Across the top of a gripper's open slot, something must carry the adjustable stop that limits how far the jaws open. Heights are from the seat in the body.

- Seat: a recess 12.675 mm wide and 2.5 mm deep, across a body 43.2 mm long, with a 19 mm slot in the middle. Two M5 threads lie 15.5 mm either side of centre.
- Stop screw: vertical, at the centre, 6.35 mm in diameter. It turns but must not rise. Its collar, 9 mm wide and 1.5 mm thick, bears upward at height 3; a lock nut draws it tight from above.
- A stop block under the part rises to height 0.
- Load: 514 N upward at the centre, each time the jaws open.
- Jaws pass 13 mm either side of centre; their tips are at 18.
- -28 to 80 °C; 300 a year.

The bridge is a beam held down at two screws 31 mm apart and pushed up in the middle. At 514 N the moment is 514 x 31 / 4 = 4 N m.

I mill it from C45 and phosphate it. It is 12.6 mm wide to drop into the recess, 8 mm high and as long as the body. The weakest section is at the centre, where the screw's hole and the collar's seat take most of the width. About 41 mm³ of section modulus is left there, so the stress is near 100 MPa.

The screw turns in a plain 6.5 mm hole. A seat 9.4 mm wide and 3 mm deep in the underside takes the collar, which leaves 5 mm of steel between collar and lock nut. The sunk collar also leaves the underside clear for the block.

Both M5 heads lie in counterbores 5 mm deep, flush with the top, so they take no room from the work.

The part in build123d (millimetres):

```python
"""Bridge."""

import math
from build123d import *

EDGE = 0.3
DRILL_POINT = 118
BODY_D = 43.2
RECESS_W = 12.7
BRIDGE_W, BRIDGE_T = RECESS_W - 0.1, 8
BRIDGE_SCREW_Y = 15.5
BRIDGE_HEAD_D, BRIDGE_HEAD_DEPTH = 8.8, 5
BRIDGE_HOLE_D = 5.5
STOP_HOLE_D = 6.5
COLLAR_SEAT_D = 9.4
COLLAR_SEAT_DEPTH = 3
SIDES = (1, -1)
UPRIGHT = (Align.CENTER, Align.CENTER, Align.MIN)


def tan(degrees):
    return math.tan(math.radians(degrees))


def hole(*steps, mouth=EDGE, point=False):
    """What a hole takes away, down from z = 0: steps (diameter, depth), a chamfered mouth, and the drill's point."""
    profile, top = [(0, 0), (steps[0][0] / 2 + mouth, 0)], mouth
    for d, depth in steps:
        profile += [(d / 2, -top), (d / 2, -depth)]
        top = depth
    profile.append((0, -top - point * steps[-1][0] / 2 / tan(DRILL_POINT / 2)))
    with BuildPart(mode=Mode.PRIVATE) as tool:
        with BuildSketch(Plane.XZ) as section:
            Polygon(*dict.fromkeys(profile), align=None)
        revolve(section.sketch, Axis.Z)
    return tool.part


def base(x, y):
    return Location((x, y, 0), (180, 0, 0))


with BuildPart() as bridge:
    Box(BRIDGE_W, BODY_D, BRIDGE_T, align=UPRIGHT)
    chamfer(bridge.faces().filter_by(Axis.Z).edges(), EDGE)
    with Locations(*[(0, side * BRIDGE_SCREW_Y, BRIDGE_T) for side in SIDES]):
        add(hole((BRIDGE_HEAD_D, BRIDGE_HEAD_DEPTH), (BRIDGE_HOLE_D, BRIDGE_T), mouth=0), mode=Mode.SUBTRACT)
    # Bearing of the stop screw, and the seat of its collar
    with Locations((0, 0, BRIDGE_T)):
        add(hole((STOP_HOLE_D, BRIDGE_T)), mode=Mode.SUBTRACT)
    with Locations(base(0, 0)):
        add(hole((COLLAR_SEAT_D, COLLAR_SEAT_DEPTH), mouth=0), mode=Mode.SUBTRACT)
    with Locations(Pos(0, 0, COLLAR_SEAT_DEPTH) * base(0, 0)):
        add(hole((STOP_HOLE_D, BRIDGE_T)), mode=Mode.SUBTRACT)

result = bridge.part
```
